Please design the rear half of a ride-on car's wheel gearbox, for outdoor use, 100,000 a year. Datum: the axle's axis, x towards the motor, z from the outside of the floor towards the wheel.

A fixed 10 mm axle runs through. An 87 mm gear and a coupling turn round it; their bore narrows from 35.7 mm at z 3.1 to 34.7 at z 50. Gear pins of 5, 5.5 and 8 mm stand at (89.9, 8.4), (61.8, 16.9) and (49.5, -16.1), feet at z 12.4, 10.2 and -6.8. The feet have a straight knurl, 0.2 mm over size, and the front half holds the tops. Their gears start at z 18.0, 18.2 and 3.0. The motor, at (109.8, 0), has its face at z 15, a 35.8 mm can with a 37.9 mm ring round it from z 11 back, a 13 mm pilot, M3 threads at y ±12.5 and face slots needing air. The front half meets yours at z 21. Five 2.9 mm screws go into it from behind, at (95.5, 33), (33, -45.5), (-32.8, ±39.1) and (84, -21.5), where it meets your post at z 31. A 4.2 mm screw comes through it into yours at (124.5, 0), where its underside is at z 33.5. Car screws, 4 mm: (87, 42) and (87, -37).

Torque: 13 N m, 27 at stall. The 8 mm pin takes 750 N at z 15.

Nearly every neighbour locates on this piece, so one moulding should hold them all. I choose PP: cheap, and unharmed by grease and water. It must be black and UV-stabilised, as sunlight makes plain PP brittle. Walls are 2 mm, with one degree of draft.

The journal is a tube 34.4 mm across at its top, drafted 0.6 degrees to follow the bore with 0.15 mm a side. Six ribs tie it to the axle's sleeve, whose bore is 10.2 mm at its waist and opens both ways for two core pins. A 2 mm floor alone would let the journal tilt, so ribs 12 mm deep stand behind it. They also hold the boss of the 8 mm pin.

Pin holes are 0.05 mm under size for a press fit, so the knurls bite in by 0.25 mm. The floor rises to the motor's face. The pilot and two M3 screws hold the motor. Behind the face a sleeve 28 mm long surrounds the ring with four ribs, 0.3 to 0.5 mm clear of it, and air passes between them into ducts over three of the face's four slots. A 2 mm roof shuts the ducts off from the grease. Two ears take the car's screws.

CAD program (CadQuery, mm):

```python
"""Base."""

import math
import cadquery as cq

WALL = 2
DRAFT = 1
FINE_DRAFT = 0.6  # journal, sleeves, lugs, and the holes for the axle, the nose screw and the car's screws
EDGE_R = 1.6
INNER_R = 0.5
RIB = 1.5
LEAD_IN, SMALL_LEAD_IN = 0.5, 0.3
# module, pinion and wheel of each mesh
MESH_A = 0.8, 10, 44  # motor to gear A
MESH_B = 1.25, 17, 30  # gear A to gear B
MESH_C = 1.5, 11, 36  # gear B to gear C
MESH_OUT = 2, 10, 42  # gear C to the output gear
TO_C, TO_B, TO_A = -18, 69.5, -17  # bearings of the zigzag from the output to shafts C, B and A


def centres(mesh):
    module, pinion, wheel = mesh
    return module * (pinion + wheel) / 2


def polar(radius, angle):
    return cq.Vector(radius * math.cos(math.radians(angle)), radius * math.sin(math.radians(angle)), 0)


def lean(height, draft=DRAFT):
    return height * math.tan(math.radians(draft))


AT_C = polar(centres(MESH_OUT), TO_C)
AT_B = AT_C + polar(centres(MESH_C), TO_B)
AT_A = AT_B + polar(centres(MESH_B), TO_A)
TO_MOTOR = -math.degrees(math.asin(AT_A.y / centres(MESH_A)))  # the motor lies on the centre line
AT_MOTOR = AT_A + polar(centres(MESH_A), TO_MOTOR)
DRUM_R = 49
NOSE_R = 27.5
BULGE_C_R = 33
BULGE_B_R = 25
WAIST = cq.Vector(48.5, 38.5, 0)  # where the flank beside gear B draws in
WAIST_END_X = 72
CORNER_R = 0.8
SHELF_Z = 15  # the motor's seat, close under gear A
PARTING_Z = 21
PAD_DRAFT = 5
BOSS_EDGE_R = 0.5
THRUST_H, THRUST_W = 0.8, 1.5  # the faces that the hubs run against
LIP_H = 2
LIP_W = 0.9
LIP_CHAMFER = 0.3
RAMP_X, RAMP_ANGLE, RAMP_R = 71, 65, 4  # the floor rises to the motor seat
SLEEVE_D, SLEEVE_L, SLEEVE_WALL, SLEEVE_RIBS, AIR_GAP = 38.4, 28, 1.6, 4, 1.8  # the sleeve's ribs stand just clear of the motor, which draws its air in between them
SLEEVE_MOUTH = SLEEVE_D + 2 * lean(SLEEVE_L, FINE_DRAFT)
SLEEVE_R = SLEEVE_MOUTH / 2 + AIR_GAP + SLEEVE_WALL
DUCT_FROM, DUCT_TO, DUCT_W, DUCT_R = 9.5, 20.4, 9, 1.5  # ducts in the seat lead that air to the slots in the motor's face
DUCTS, DUCT_ANGLE = 3, -135  # none lies under gear A's pinion, which runs close over the seat
MOTOR_PAD_R, MOTOR_PAD_H, CAN_PLAY = 4, 1.7, 0.5
JOURNAL_R, JOURNAL_Z = 17.2, 50
JOURNAL_RIBS, JOURNAL_RIB, JOURNAL_RIB_DROP = 6, 2, 1
AXLE_D = 10.2  # for the 10 mm axle of a ride-on car
AXLE_WAIST_Z = 28  # the bore's two core pins meet here
AXLE_SLEEVE_R, AXLE_SLEEVE_Z = 7.5, 51
REAR_H, REAR_END_H, REAR_FLAT_R, REAR_PROUD = 12, 4, 28, 0.4  # ribs behind the floor keep the journal square and carry pin C's boss
REAR_RIB_ANGLES = range(45, 316, 30)  # two more run to pins B and C
REAR_GUSSETS_C, REAR_GUSSET_L = [-110, -60, -10], 18  # bearings and length
GUSSETS_B, GUSSET_L, GUSSET_H = [TO_A, 90, 190, 180 + TO_B], 18, 12  # inside, round pin B's boss
EAR_X, EAR_W, EAR_HOLE_D = 87, 9, 4.2
EAR_YS = [42, -37]
EAR_SPOT_D, EAR_SPOT_DEPTH = 6.6, 0.4  # a spot face on the long ear
EAR_T = PARTING_Z - SHELF_Z  # flush with the motor's seat
EAR_CORE_AT = cq.Vector(EAR_X, max(EAR_YS) - EAR_HOLE_D - WALL, 0)  # the long ear's neck is cored from the rear


class Pin:
    def __init__(self, at, d, z, seat_z):
        self.at, self.d, self.z, self.seat_z = at, d, z, seat_z


PIN_A = Pin(AT_A, 5, 12.4, SHELF_Z + WALL + THRUST_H)
PIN_B = Pin(AT_B, 5.5, 10.2, 18)
PIN_C = Pin(AT_C, 8, -6.8, WALL + THRUST_H)
PINS = [PIN_A, PIN_B, PIN_C]
PIN_PRESS = 0.05
SEAT_WALL = 2.5
SEAT_FLOOR = 1
NOSE_SCREW_AT = cq.Vector(124.5, 0, 0)
NOSE_BOSS_Z = 35.5
NOSE_POST_R = 4.6
NOSE_PILOT_D = 3.4
CASE_CLEAR_D = 3.3
MOTOR_CLEAR_D = 3.4
SCREW_BOSS_DRAFT = 1.5
LUG_R = 4.7  # the base's lugs under the cover's screw bosses
LUG_BORE_D, LUG_T, LUG_RISE = 6.1, 3.8, 1.8
DRUM_LUG_ANGLE, DRUM_LUG_OUT = 130, 2
NOSE_LUG = cq.Vector(95.5, 33, 0)
WAIST_LUG = cq.Vector(33, -45.5, 0)
DRUM_LUGS = [polar(DRUM_R + DRUM_LUG_OUT, side * DRUM_LUG_ANGLE) for side in (1, -1)]
LUGS = [(NOSE_LUG, SHELF_Z), (WAIST_LUG, 0), *((at, 0) for at in DRUM_LUGS)]  # place and underside
POST_AT, POST_Z = cq.Vector(84, -21.5, 0), 31  # the screw post inside the case
POCKET_CORNER_R = 1
OUT_HUB_R = 21.5
CAN_D = 35.8
PILOT_D = 13
PILOT_PLAY = 0.1
MOTOR_HOLES = 25
MOTOR_SCREWS = [AT_MOTOR + cq.Vector(0, side * MOTOR_HOLES / 2, 0) for side in (1, -1)]
FACE_VENTS = 4
ORIGIN = cq.Vector(0, 0, 0)  # the output's axis


def boss(at, radius, root_z, tip_z, draft=DRAFT, edge=0):
    """A round boss or core pin that narrows from its root to its tip, upward or downward."""
    height = abs(tip_z - root_z)
    cone = cq.Workplane(
        obj=cq.Solid.makeCone(
            radius,
            radius - lean(height, draft),
            height,
            at + cq.Vector(0, 0, root_z),
            cq.Vector(0, 0, math.copysign(1, tip_z - root_z)),
        )
    )
    if edge:
        cone = cone.faces(">Z" if tip_z > root_z else "<Z").edges().fillet(edge)
    return cone


def prism(outline, root_z, tip_z, draft=DRAFT):
    """An outline extruded with draft from its root to its tip, upward or downward."""
    return outline.extrude(tip_z - root_z, combine=False, taper=draft).translate((0, 0, root_z))


def hole(at, diameter, mouth_z, end_z, draft=0, lead=LEAD_IN):
    """The room of a cored hole, with a 45 degree lead-in at its mouth."""
    radius, way = diameter / 2, math.copysign(1, end_z - mouth_z)
    mouth = [(radius + lead, mouth_z), (radius - lean(lead, draft), mouth_z + way * lead)] if lead else [(radius, mouth_z)]
    return (
        cq.Workplane("XZ", origin=at)
        .polyline([(0, mouth_z), *mouth, (radius - lean(abs(end_z - mouth_z), draft), end_z), (0, end_z)])
        .close()
        .revolve(360, (0, 0, 0), (0, 1, 0))
    )


def rib(start, end, z, height, end_height=None, width=RIB, draft=DRAFT, flat=0):
    """A drafted rib that stands on z. If end_height is given, its back slopes after the length flat."""
    run = end - start
    length = run.Length
    web = cq.Workplane().moveTo(length / 2, 0).rect(length, width).extrude(height, taper=draft)
    if end_height is not None:
        back = (
            cq.Workplane("XZ")
            .polyline([(flat, height), (length, end_height), (length, height)])
            .close()
            .extrude(width, both=True)
        )
        web = web.cut(back)
    bearing = math.degrees(math.atan2(run.y, run.x))
    return web.rotate((0, 0, 0), (0, 0, 1), bearing).translate(start + cq.Vector(0, 0, z))


def pear():
    """Drum and nose, joined by a straight flank and a waisted one."""
    flank = math.degrees(math.acos((DRUM_R - NOSE_R) / AT_MOTOR.x))
    waist = math.degrees(math.atan2(WAIST.y, WAIST.x) + math.acos(DRUM_R / WAIST.Length))
    back = polar(1, flank + 90)
    shoulder = AT_MOTOR + polar(NOSE_R, flank)
    taper_end = shoulder + back * ((WAIST_END_X - shoulder.x) / back.x)
    start, nose, drum = polar(DRUM_R, -flank), AT_MOTOR + polar(NOSE_R, -flank), polar(DRUM_R, waist)
    return (
        cq.Workplane()
        .moveTo(start.x, start.y)
        .lineTo(nose.x, nose.y)
        .threePointArc(AT_MOTOR + cq.Vector(NOSE_R, 0, 0), shoulder)
        .lineTo(taper_end.x, taper_end.y)
        .tangentArcPoint(WAIST, relative=False)
        .lineTo(drum.x, drum.y)
        .threePointArc((-DRUM_R, 0), start)
        .close()
    )


def rim_outline(inset=0):
    """The outline on which base and cover meet."""
    plate = pear().extrude(1)
    for at, radius in (AT_C, BULGE_C_R), (AT_B, BULGE_B_R):
        plate = plate.moveTo(at.x, at.y).circle(radius).extrude(1)
    # out and in again rounds the notches
    return plate.faces("<Z").wires().toPending().offset2D(CORNER_R).offset2D(-CORNER_R - inset)


def base_form(inset=0):
    """The base as a solid; with an inset, the room in it."""
    foot_x = RAMP_X - lean(inset, RAMP_ANGLE / 2)
    head_x, far_x = foot_x + SHELF_Z / lean(1, RAMP_ANGLE), AT_MOTOR.x + 2 * NOSE_R
    below = (
        cq.Workplane("XZ")
        .polyline([(-far_x, -2 * WALL), (far_x, -2 * WALL), (far_x, SHELF_Z + inset), (head_x, SHELF_Z + inset), (foot_x, inset), (-far_x, inset)])
        .close()
        .extrude(2 * DRUM_R, both=True)
        .edges("|Y")
        .filter(lambda e: foot_x - 1 < e.Center().x < head_x + 1)
        .fillet(RAMP_R)
    )
    # the edges between the side walls and the faces that look down
    return (
        prism(rim_outline(inset), PARTING_Z, -WALL)
        .cut(below)
        .edges("not |Y")
        .filter(lambda e: e.BoundingBox().zmax < PARTING_Z - 1)
        .fillet(INNER_R if inset else EDGE_R)
    )


def journal_r(z):
    return JOURNAL_R + lean(JOURNAL_Z - z, FINE_DRAFT)


def lug_bores():
    """Counterbores for the heads of the case screws: place, underside of the base, and the face that the head bears on."""
    return [(at, z, PARTING_Z - LUG_T) for at, z in LUGS] + [(POST_AT, SHELF_Z / 2, POST_Z - LUG_T)]


def air_ducts(grow=0):
    """Ducts over the slots in the motor's face; grow moves their outline outward."""
    return (
        cq.Workplane(origin=AT_MOTOR)
        .polarArray((DUCT_FROM + DUCT_TO) / 2, DUCT_ANGLE, 360 / FACE_VENTS, DUCTS, fill=False)
        .rect(DUCT_TO - DUCT_FROM - 2 * DUCT_R, DUCT_W - 2 * DUCT_R)
        .offset2D(DUCT_R + grow)
    )


def rear_ribs():
    """The axle's sleeve and the journal's tube go on behind the floor. Ribs tie them to the wall and to the bosses of pins B and C."""
    tube_r, root_z, deep, shallow = journal_r(WALL), -WALL / 2, REAR_H + WALL / 2, REAR_END_H + WALL / 2
    sleeve_r, margin = AXLE_SLEEVE_R + lean(AXLE_SLEEVE_Z - WALL, FINE_DRAFT), WALL + EDGE_R / 2
    spoke_r = sleeve_r - WALL / 2
    ties = [(AT_C, AT_B), *((at.normalized() * spoke_r, at) for at in (AT_B, AT_C))]
    gussets = [(AT_B, AT_B + cq.Vector(0, BULGE_B_R - margin, 0)), *((AT_C, AT_C + polar(REAR_GUSSET_L, angle)) for angle in REAR_GUSSETS_C)]
    rear = boss(ORIGIN, tube_r, root_z, REAR_H + REAR_PROUD)
    rear = rear.cut(boss(ORIGIN, tube_r - RIB, REAR_H + REAR_PROUD, root_z, FINE_DRAFT))
    for angle in REAR_RIB_ANGLES:
        rear = rear.union(rib(polar(spoke_r, angle), polar(DRUM_R - margin, angle), root_z, deep, shallow, flat=REAR_FLAT_R - spoke_r))
    for start, end in ties:
        rear = rear.union(rib(start, end, root_z, deep))
    for start, end in gussets:
        rear = rear.union(rib(start, end, root_z, deep, shallow))
    rear = rear.union(boss(ORIGIN, sleeve_r, root_z, REAR_H + REAR_PROUD))
    for pin in (PIN_B, PIN_C):
        rear = rear.union(boss(pin.at, pin.d / 2 + SEAT_WALL, root_z, REAR_H + REAR_PROUD, edge=BOSS_EDGE_R))
    return rear.mirror("XY")


def sectors(inner_r, outer_r, count, web, corner):
    """The pockets between a hub, a rim and their ribs."""
    return (
        cq.Workplane()
        .circle(outer_r)
        .circle(inner_r)
        .extrude(1)
        .polarArray((inner_r + outer_r) / 2, 0, 360, count)
        .rect(outer_r, web)
        .cutBlind(1)
        .faces("<Z")
        .wires()
        .toPending()
        .offset2D(-corner)
        .offset2D(corner)
    )


shelf, post_z, sleeve_z, rear_z = SHELF_Z + WALL, NOSE_BOSS_Z - WALL, SHELF_Z - SLEEVE_L, -REAR_H - REAR_PROUD
rib_h = JOURNAL_Z - JOURNAL_RIB_DROP - WALL

room = base_form(WALL)  # less what stands on the floor and its ramp
for at, z in LUGS:
    room = room.cut(boss(at, LUG_R + lean(PARTING_Z - z, SCREW_BOSS_DRAFT), z, PARTING_Z, SCREW_BOSS_DRAFT))
room = room.cut(boss(POST_AT, LUG_R + lean(POST_Z), 0, POST_Z))
for angle in GUSSETS_B:
    room = room.cut(rib(AT_B, AT_B + polar(GUSSET_L, angle), WALL, GUSSET_H, REAR_END_H))

ears = cq.Workplane().moveTo(EAR_X, sum(EAR_YS) / 2).slot2D(max(EAR_YS) - min(EAR_YS) + EAR_W, EAR_W, 90)

motor_pad = (  # it roofs the ducts and bears the washers
    air_ducts(WALL)
    .extrude(1)
    .moveTo(0, 0)
    .circle(PILOT_D / 2 + WALL)
    .extrude(1)
    .moveTo(0, 0)
    .slot2D(MOTOR_HOLES + 2 * MOTOR_PAD_R, 2 * MOTOR_PAD_R, 90)
    .extrude(1)
    .faces("<Z")
    .wires()
    .toPending()
)

# The journal: a tube, six ribs and the axle's sleeve
journal = (
    boss(ORIGIN, journal_r(WALL), WALL, JOURNAL_Z, FINE_DRAFT, BOSS_EDGE_R)
    .union(cq.Workplane(origin=(0, 0, WALL)).circle(OUT_HUB_R).extrude(THRUST_H))
    .cut(boss(ORIGIN, JOURNAL_R - WALL, JOURNAL_Z, WALL, FINE_DRAFT))
)
for i in range(JOURNAL_RIBS):
    angle = i * 360 / JOURNAL_RIBS
    journal = journal.union(
        rib(polar(AXLE_D / 2, angle), polar(JOURNAL_R - WALL / 2, angle), WALL, rib_h, width=JOURNAL_RIB + 2 * lean(rib_h, FINE_DRAFT), draft=FINE_DRAFT)
    )
journal = journal.union(boss(ORIGIN, AXLE_SLEEVE_R + lean(AXLE_SLEEVE_Z - WALL, FINE_DRAFT), WALL, AXLE_SLEEVE_Z, FINE_DRAFT))

# pin A's seat reaches down beside the can
foot = boss(AT_A, PIN_A.d / 2 + SEAT_WALL, SHELF_Z, PIN_A.z - SEAT_FLOOR).cut(
    boss(AT_MOTOR, (CAN_D + CAN_PLAY) / 2, PIN_A.z - SEAT_FLOOR, SHELF_Z)
)

# The tray with its screw lugs, its ears and its lip
base = base_form()
for at, z in LUGS:
    base = base.union(boss(at, LUG_R, PARTING_Z, z + LUG_RISE, FINE_DRAFT, BOSS_EDGE_R))
base = base.union(prism(ears, PARTING_Z, PARTING_Z - EAR_T)).cut(room)
lip = (
    prism(rim_outline(WALL - LIP_W), PARTING_Z, PARTING_Z + LIP_H, draft=0)
    .faces(">Z")
    .edges()
    .chamfer(LIP_CHAMFER)
    .cut(prism(rim_outline(WALL), PARTING_Z, PARTING_Z + LIP_H, draft=0))
)
base = base.union(lip)

# The floor: pin B's boss, the thrust faces, the screw posts, the journal and the ribs behind it
base = base.union(boss(AT_B, PIN_B.d / 2 + SEAT_WALL, WALL, PIN_B.seat_z - THRUST_H))
for pin in PINS:
    base = base.union(boss(pin.at, pin.d / 2 + THRUST_W, pin.seat_z - THRUST_H, pin.seat_z))
base = (
    base.union(boss(POST_AT, LUG_R + lean(POST_Z - PARTING_Z), PARTING_Z, POST_Z))
    .union(boss(NOSE_SCREW_AT, NOSE_POST_R, shelf, post_z, edge=BOSS_EDGE_R))
    .union(journal)
    .union(rear_ribs())
)
for z in rear_z, AXLE_SLEEVE_Z:
    base = base.cut(hole(ORIGIN, AXLE_D + 2 * lean(abs(AXLE_WAIST_Z - z), FINE_DRAFT), z, AXLE_WAIST_Z, FINE_DRAFT, SMALL_LEAD_IN))

# The seat for the face of a 550 motor: a ribbed sleeve, the air's ducts, the pilot's hole and two M3 screws
pockets = sectors(DUCT_FROM, SLEEVE_R - SLEEVE_WALL, SLEEVE_RIBS, RIB, POCKET_CORNER_R)
base = (
    base.union(boss(AT_MOTOR, SLEEVE_R, SHELF_Z, sleeve_z, FINE_DRAFT, BOSS_EDGE_R))
    .union(prism(motor_pad, shelf, shelf + MOTOR_PAD_H))
    .cut(hole(AT_MOTOR, SLEEVE_MOUTH, sleeve_z, SHELF_Z, FINE_DRAFT))
    .cut(prism(pockets, sleeve_z, SHELF_Z, FINE_DRAFT).translate(AT_MOTOR))
    .union(foot)
    .cut(prism(air_ducts(), SHELF_Z, SHELF_Z + MOTOR_PAD_H))
    .cut(hole(AT_MOTOR, PILOT_D + PILOT_PLAY, SHELF_Z, shelf + MOTOR_PAD_H))
)
for at in MOTOR_SCREWS:
    base = base.cut(hole(at, MOTOR_CLEAR_D, shelf + MOTOR_PAD_H, SHELF_Z, lead=0))

# Holes for the pins, the case's screws and the car's fixings
for pin in PINS:
    base = base.cut(hole(pin.at, pin.d - PIN_PRESS, pin.seat_z, pin.z, lead=SMALL_LEAD_IN))
for pin in (PIN_B, PIN_C):
    base = base.cut(hole(pin.at, pin.d + 2 * lean(pin.z - rear_z), rear_z, pin.z - WALL, DRAFT, lead=0))
for at, z, seat in lug_bores():
    base = base.cut(hole(at, LUG_BORE_D + 2 * lean(seat - z + WALL), z - WALL, seat, DRAFT, lead=0))
    base = base.cut(hole(at, CASE_CLEAR_D, seat, seat + LUG_T, lead=0))
base = base.cut(hole(NOSE_SCREW_AT, NOSE_PILOT_D, post_z, shelf, FINE_DRAFT))
for y in EAR_YS:
    base = base.cut(hole(cq.Vector(EAR_X, y, 0), EAR_HOLE_D, PARTING_Z, PARTING_Z - EAR_T, FINE_DRAFT, SMALL_LEAD_IN))
base = base.cut(hole(cq.Vector(EAR_X, max(EAR_YS), 0), EAR_SPOT_D, PARTING_Z, PARTING_Z - EAR_SPOT_DEPTH, PAD_DRAFT, lead=0))
base = base.cut(hole(EAR_CORE_AT, EAR_HOLE_D, PARTING_Z - EAR_T, PARTING_Z - WALL, DRAFT, lead=0))

result = base
```
